We need the sliding contact for a 24 V motor that runs at 4,200 rpm in both directions. Two per motor makes 2,000 a year.

It runs on a 10 mm commutator with nine copper bars, 0.4 mm apart. From the rear end of the bars, the smooth track is 7.7 mm long; wire hooks follow. The contact is centred 4.5 mm from that end and may touch no more than two bars at once.

A flat bronze spring carries it, with its underside 10 mm from the axis. The spring has a window 2.1 mm wide and 4 mm long axially. Two spring jaws at the window's ends stand 2.74 mm apart and reach 11.5 mm from the axis. The spring presses with 0.85 N at first and 0.3 N after 2.5 mm of wear, and must never touch the copper.

Current is 0.9 A, up to 1.6 A in a jam. It should work from the first turn, without running in.

The contact has to wear instead of the copper, so it is graphite, milled from baked stick.

It is 3 mm wide. A bar is pi x 10 / 9 - 0.4 = 3.1 mm wide, so the brush bridges one gap at most and never touches three bars. Its 5 mm length sits on the track from 2 to 7 mm and stays 0.7 mm short of the hooks. At 0.9 A that face carries 0.9 / (3 x 5) = 0.06 A/mm².

The running face is milled to the commutator's 5 mm radius, so the whole face conducts from the start. The brush is symmetrical, as it runs both ways.

It is 5 mm high at the middle. After 2.5 mm of wear, 2.5 mm still separates spring and copper.

On the back is a tenon, 1.8 x 2.8 x 1.5 mm. It clears the window's sides by 0.15 mm, is 0.06 mm longer than the gap between the jaws, and ends level with their tips.

The model, in CadQuery:

```python
"""Brush. The z axis is the commutator's; z = 0 is the brush's middle, 4.5 mm from the rear end of the bars."""

import cadquery as cq

BRUSH_W, BRUSH_L, BRUSH_H = 3, 5, 5
TENON_W, TENON_L, TENON_H = 1.8, 2.8, 1.5
COMM_D = 10
BRUSH_TOP = COMM_D / 2 + BRUSH_H

on_y = (True, False, True)
commutator = cq.Workplane("XY").circle(COMM_D / 2).extrude(BRUSH_L, both=True)
tenon = cq.Workplane("XY", origin=(0, BRUSH_TOP, 0)).box(
    TENON_W, TENON_H, TENON_L, centered=on_y
)

result = (
    cq.Workplane("XY")
    .box(BRUSH_W, BRUSH_TOP, BRUSH_L, centered=on_y)
    .cut(commutator)
    .union(tenon)
)
```
